This is the structural middle of an outdoor stage light, between a sealed optics room and a sealed electronics room, and it sheds about 160 W from a 172 mm LED board; 4,000 a year. Positions are along the beam from the tilt axis. The board's face is at +38 mm, ringed by a 213 x 2.5 mm O-ring and 14 M4 screws on 114 mm radius. A 92 mm fan (holes 82.5 mm apart) has its front at -2.5 mm and blows forwards. A bulkhead at -45 mm takes six M4 screws on 90 mm radius and seals two 15 mm cable passages, 93 mm either side, with 17 x 2 mm O-rings. Three zoom spindles on 51 mm radius reach back to +12.4 mm. The floor also takes 17 M3 screws: eight for the board on 63 mm radius, three for the optic holder on 51 mm radius, and six for the zoom motors, 13 mm inside and outside each spindle. The hanger bears at 125 mm either side on M8 threads, on the axis and 23.5 mm behind it; each carries up to 1,250 N.

Fins, cable ducts, posts and hanger pads all run along the beam, so one die can draw them together. It needs a slide on each side as well, because the pads' outer faces have no draft and the pits between their M8 threads lie across the beam. The part is die-cast in A380, then milled on the floor and on the ends of the posts and ducts. It is drilled, tapped and powder-coated, with the thermal and sealing faces bare.

The floor is 6 mm thick. Behind it stand 34 outer fins, 59 mm tall, and 24 shorter ones that stop 3 mm before the fan. The outer ones taper from 5.1 mm at the root to 2.4 mm at the tip, for draft. Together they give about 0.22 m2 for the fan's air.

The ducts end 25 mm across, wide enough for the O-rings to seat. The spindles run in blind wells that end at +10 mm, so the optics room stays sealed.

Columns behind the pads take the M8 threads. With 14 mm engaged, 1,250 N / (3.14 x 8 x 14 / 2 mm2) = 7 MPa.

CAD program (CadQuery, mm):

```python
"""Heat sink."""

import math
import cadquery as cq


def polar(radius, *angles):
    return [(radius * math.cos(math.radians(a)), radius * math.sin(math.radians(a))) for a in angles]


def fourfold(*angles):
    return [b for a in angles for b in (a, 180 - a, 180 + a, -a)]


FLOOR = 38
FIN_ROOT = 32
FIN_END = -27
BULKHEAD = -45
BODY_R = 119.5
WALL = 3
DRAFT = 1.3
PAD_X = 125
PAD_W = 36
PAD_END = -35
FINS = [*fourfold(*range(18, 90, 9)), 90, 270]
BEZEL_SCREWS = polar(114, *fourfold(14, 42, 63), 86, 266)
SEAL = (213, 2.5)
SQUEEZE = 0.25
GROOVE_W = 1.4
DUCT_X, DUCT_D, DUCT_MOUTH, DUCT_END = 93, 15, 18.5, 25  # the looms' plugs pass end on
DUCTS, POSTS, POST_DEPTH = polar(DUCT_X, 0, 180), polar(90, *fourfold(18), 90, 270), 15  # a post on each side of a duct
DRIVE_R, DRIVE_ANGLES = 51, (30, 150, 270)
DRIVES = polar(DRIVE_R, *DRIVE_ANGLES)
ZOOM_IN, ZOOM_OUT = 15, 11  # the spindles' travel, back and forwards
EAR = 13
MOTOR_SCREWS = polar(DRIVE_R - EAR, *DRIVE_ANGLES) + polar(DRIVE_R + EAR, *DRIVE_ANGLES)
PILLARS, LED_SCREWS = polar(DRIVE_R, 90, 210, 330), polar(63, *fourfold(15, 75))
FLOOR_SCREWS = MOTOR_SCREWS + PILLARS + LED_SCREWS
WELL_D = 8
WELL_Z = FLOOR - ZOOM_IN - ZOOM_OUT - 2
FAN_T = 25
FAN_PITCH = 82.5
FAN_Z = FIN_END + FAN_T - 0.5
FAN_SCREWS = [(u * FAN_PITCH / 2, v * FAN_PITCH / 2) for u in (-1, 1) for v in (-1, 1)]
YOKE_X = 128
LOCK_R = 23.5
SIDES = (-1, 1)
PAD_HOLES, PAD_DEPTH = [(0, 0), (0, -LOCK_R)], 16


def slope(length):
    return abs(length) * math.tan(math.radians(DRAFT))


def profile(*corners):
    """A face through the corners; a third value rounds that corner."""
    sketch = cq.Sketch().polygon([c[:2] for c in (*corners, corners[0])])
    for u, v, radius in (c for c in corners if len(c) == 3):
        sketch = sketch.reset().vertices(cq.selectors.NearestToPointSelector((u, v, 0))).fillet(radius)
    return sketch.reset()


def wedge(z0, w0, z1, w1, root=0):
    """A slab about the xz plane, w0 wide at z0 and w1 at z1, with a root radius at z0."""
    foot = [(w0 / 2 + 2 * root, z0 + 1), (w0 / 2 + 2 * root, z0), (w0 / 2, z0, root)] if root else [(w0 / 2, z0)]
    half = [*foot, (w1 / 2, z1)]
    section = profile(*half, *[(-u, *rest) for u, *rest in reversed(half)])
    return cq.Workplane("YZ", origin=(-YOKE_X, 0, 0)).placeSketch(section).extrude(2 * YOKE_X)


def blade(section, z0, w0, z1, w1, root=0):
    """A drafted rib or fin on +x."""
    width = max(w0, w1)
    slab = cq.Workplane("XZ", origin=(0, width, 0)).placeSketch(section).extrude(2 * width)
    return slab.intersect(wedge(z0, w0, z1, w1, root))


def around(shape, angles):
    solid = shape.val()
    return cq.Workplane("XY").newObject(
        [solid.rotate(cq.Vector(0, 0, 0), cq.Vector(0, 0, 1), a) for a in angles]
    )


def pegs(points, z0, d0, z1, d1=None):
    """Round bosses or holes along z, d0 across at z0 and d1 at z1."""
    (z0, d0), (z1, d1) = sorted([(z0, d0), (z1, d1 or d0)])
    if d0 == d1:
        peg = cq.Solid.makeCylinder(d0 / 2, z1 - z0)
    else:
        peg = cq.Solid.makeCone(d0 / 2, d1 / 2, z1 - z0)
    return cq.Workplane("XY", origin=(0, 0, z0)).pushPoints(points).eachpoint(lambda loc: peg.moved(loc))


def groove(ring, z):
    """The groove for an O-ring, sunk from the face at z; the ring clings to its inner wall."""
    bore, cord = ring
    inner, outer, depth = bore / 2, bore / 2 + GROOVE_W * cord, cord * (1 - SQUEEZE)
    return cq.Workplane("XY", origin=(0, 0, z - depth)).circle(outer).circle(inner).extrude(depth)


def cast_heat_sink():
    base, tip = FIN_ROOT, 2.4
    root, flare = tip + 2 * slope(base - FIN_END), slope(base - BULKHEAD)
    body = pegs([(0, 0)], base, 2 * BODY_R, FLOOR, 2 * BODY_R + 0.4)
    fin = profile((77, base), (BODY_R - 0.15, base), (BODY_R - 1, FIN_END, 8), (78.5, FIN_END, 4))
    body = body.union(around(blade(fin, base, root, FIN_END, tip, root=0.8), FINS))
    for start, first in ((20, 0), (47, 15)):  # inner fins
        fin = profile((start, base), (69, base), (68, FAN_Z + 3, 4), (start + 1, FAN_Z + 3, 4))
        body = body.union(around(blade(fin, base, root, FIN_END, tip, root=0.8), range(first, 360, 30)))
    pad = profile((112, FLOOR), (PAD_X, FLOOR), (PAD_X, PAD_END), (PAD_X - 3.4, PAD_END), (PAD_X - 5, base, 1), (112, base))
    body = body.union(around(blade(pad, FLOOR, PAD_W + 1, PAD_END, PAD_W - 2), (0, 180)))
    column = profile((PAD_X - 15.5, base), (PAD_X - 2, base), (PAD_X - 2, PAD_END + 3), (PAD_X - 14, PAD_END + 3, 2))
    body = body.union(around(blade(column, base, 18, PAD_END, 15.6), (0, 180)))
    core = profile((112.5, FLOOR), (PAD_X - WALL, FLOOR), (PAD_X - WALL - 1, 7, 1.5), (113.5, 7, 1.5))
    body = body.cut(around(blade(core, FLOOR, 10, 7, 8), (0, 180)))
    for side in SIDES:
        body = body.cut(
            cq.Workplane(
                obj=cq.Solid.makeCone(
                    2.9, 3.5, 11, cq.Vector(side * (PAD_X - 11), 0, -LOCK_R / 2), cq.Vector(side, 0, 0)
                )
            )
        )
    # ducts, posts, bosses and wells for the spindles
    return (
        body.union(pegs(DUCTS, base, DUCT_END + 2 * flare, BULKHEAD, DUCT_END))
        .union(pegs(POSTS, base, 8 + flare, BULKHEAD, 8))
        .cut(pegs(POSTS, FLOOR, 5.6, FLOOR - 20, 4))
        .union(pegs(FLOOR_SCREWS, base, 8.6, FLOOR - 13, 8))
        .union(pegs(polar(114, *fourfold(63)), base, 7.6, FLOOR - 13, 7))
        .union(pegs(DRIVES, base, WELL_D + 6, WELL_Z - WALL, WELL_D + 4.5))
        .cut(pegs(DRIVES, FLOOR, WELL_D + 0.7, WELL_Z, WELL_D - 1.2))
        .union(pegs(FAN_SCREWS, base, 9, FAN_Z, 8))
        .cut(pegs(DUCTS, FLOOR, DUCT_MOUTH + 1, FLOOR - 1, DUCT_MOUTH - 0.2))
        .cut(pegs(DUCTS, FLOOR, DUCT_MOUTH, BULKHEAD, DUCT_D))
    )


part = (
    cast_heat_sink()
    .cut(groove(SEAL, FLOOR))
    .cut(pegs(BEZEL_SCREWS, FLOOR, 4, FLOOR - 10))
    .cut(pegs(FLOOR_SCREWS, FLOOR, 3, FLOOR - 9))
    .cut(pegs(POSTS, BULKHEAD, 4, BULKHEAD + POST_DEPTH))
    .cut(pegs(FAN_SCREWS, FAN_Z, 4, FAN_Z + 12))
)
for side in SIDES:
    part = part.cut(
        cq.Workplane("YZ", origin=(side * PAD_X, 0, 0)).pushPoints(PAD_HOLES).circle(4).extrude(-side * PAD_DEPTH)
    )

result = part
```
